- Leads fertiliser from a drone's tank down to the spreader's gate, and carries the 1.2 kg spreader.
- Datum: the underside of the tank outlet's gasket; sizes run down from it.
- The gasket is 46.2 mm inside and 60.2 mm outside.
- A hand nut pulls the tube up against it. The nut's shoulder lies 4 mm down, inside a 59.6 mm bore; below that its hole is 52.4 mm.
- The spreader's collar runs from 45.4 to 60.9 mm down, bore 52.3 mm at its tightest. Three M3 x 8 screws enter it radially, 51.4 mm down, at 90° steps, and reach to 20.7 mm from the axis.
- The gate slides 65.4 mm down, with a 41 mm port.
- Grains are 4 mm and must not arch or catch.
- The spreader may be set at any heading. 300 a year.

Grains arch in a narrow pipe, so I start from the bore: ten grains wide, 40 mm. That also drops them inside the gate's 41 mm port. The mouth is 46 mm, level with the gasket's edge, and narrows over 5 mm in a cone steep enough for grains to slide.

Outside, the tube is 51.9 mm, free in the nut and close in the collar. At the top is a plain round flange, 59 mm across and 4 mm thick. With no key on it, the nut can clamp it at any heading.

The wall comes to almost 6 mm. That gives the three M3 screws about 5 mm of thread, and their tips end 0.7 mm short of the bore, out of the grains' way. The lower end stops 0.5 mm above the gate.

I turn it from acetal, which fertiliser does not corrode and grains slide on, then drill and tap the three holes in a jig.

CAD program (CadQuery, mm):

```python
"""Feed tube. Carries the spreader; the union nut clamps its flange on the tank's outlet, at any heading. Heights run up from the underside of the spreader's drum; the gasket's underside is at z = 112.4."""

import cadquery as cq

OUTLET_Z = 192
OUTLET_D = 59
GASKET_SEATED = 1.6
UNION_FLANGE_T = 4
SPREADER_Z = 78
FEED_D = 52
FEED_SCREW_Z = 61
FEED_BORE = 40  # ten grains of 4 mm wide, so that they do not arch
FEED_SCREW_WAYS = [(-1, 0, 0), (0, 1, 0), (1, 0, 0)]
GATE_PLATE_Z = 40
GATE_T = 5
SHEET_T = 2
GATE_Z = GATE_PLATE_Z + SHEET_T
FEED_END = GATE_Z + GATE_T + 0.5
FEED_SEAT = OUTLET_Z - GASKET_SEATED - SPREADER_Z
FEED_FLANGE_Z = FEED_SEAT - UNION_FLANGE_T
FEED_OUTSIDE = [(FEED_D / 2 - 0.55, FEED_END), (FEED_D / 2 - 0.05, FEED_END + 0.5), (FEED_D / 2 - 0.05, FEED_FLANGE_Z), (OUTLET_D / 2, FEED_FLANGE_Z), (OUTLET_D / 2, FEED_SEAT)]
FEED_INSIDE = [(23, FEED_SEAT), (FEED_BORE / 2, FEED_SEAT - 5), (FEED_BORE / 2, FEED_END)]


def rod(d, start, way, length):
    """A round boss or bore, to be joined to the part or cut from it."""
    return cq.Workplane(cq.Plane(origin=start, normal=way)).circle(d / 2).extrude(length)


tube = cq.Workplane("XZ").polyline(FEED_OUTSIDE + FEED_INSIDE).close().revolve(360, (0, 0, 0), (0, 1, 0))
for out in FEED_SCREW_WAYS:
    tube = tube.cut(rod(3, (0, 0, FEED_SCREW_Z), out, FEED_D))

result = tube
```
